- Needed: the closing body of a three-way water valve in a boiler, 100,000 a year.
- It works in a 22.5 mm bore between two flat seats that face each other 18 mm apart. Each seat surrounds a 15 mm opening. Water enters through the side of the bore, between the seats, and leaves by the opening that is not shut.
- It sits on a 4 mm stainless stem with a 9 mm head, 3 mm thick. With the first seat shut, the middle of the head is 5.5 mm from that seat.
- The actuator travels 8 mm. It needs 0.5 mm of clearance before it touches the stem and 0.5 mm to spare at the end.
- Closing force on the far seat: up to 34 N (40 from the actuator, less 16 from the return spring, plus 10 from water pressure). On the first seat a spring of about 8.5 N holds it, helped by water pressure.
- Heating water at 80 °C and 3 bar. It must seal both ways and never come off the stem.

Both seats are hard, so the plug is the soft side of the joint. EPDM stands hot water, and moulding it straight onto the stem locks the head inside: there is no fastener to work loose.

The actuator leaves 8 − 0.5 − 0.5 = 7 mm of stroke. With seats 18 mm apart, the plug is 11 mm long.

Its diameter is 18 mm. That covers the 15 mm openings and leaves 2.25 mm of water passage all round in the bore. The rims are rounded by 0.5 mm, so the flat face meets each seat between 15 and 17 mm, about 50 mm². At 34 N that is 0.7 MPa.

The open gap is π × 15 × 7 = 330 mm², nearly twice the opening's 177, so the valve hardly throttles there.

The head lies at mid-length, with 4 mm of rubber over each face, and both ends seal alike.

The model, in FreeCAD:

```python
"""Diverter plug, centred on the origin. The stem leaves it upward, through the first seat, SEAT_B.

SEAT_B, PLUG_Z, STEM_END and STEM_HEAD are heights in the valve, whose zero is 24 mm above that seat.
"""

import FreeCAD as App
import Part
from FreeCAD import Vector

SEAT_B = -24
PLUG_D = 18
PLUG_L = 11
PLUG_Z = SEAT_B - PLUG_L / 2
STEM_D = 4
STEM_END = 62
STEM_HEAD = (9, -31, -28)


def make_diverter_stem():
    d, low, high = STEM_HEAD
    profile = Part.makePolygon([
        Vector(0, 0, low),
        Vector(d / 2, 0, low + 1),
        Vector(d / 2, 0, high),
        Vector(STEM_D / 2, 0, high),
        Vector(STEM_D / 2, 0, STEM_END),
        Vector(0, 0, STEM_END),
        Vector(0, 0, low),
    ])
    return Part.Face(profile).revolve(Vector(0, 0, 0), Vector(0, 0, 1), 360)


plug = Part.makeCylinder(PLUG_D / 2, PLUG_L, Vector(0, 0, -PLUG_L / 2))
rims = [e for e in plug.Edges if isinstance(e.Curve, Part.Circle)]
plug = plug.makeFillet(0.5, rims)

result = plug.cut(make_diverter_stem().translated(Vector(0, 0, -PLUG_Z)))
Part.show(result)
```
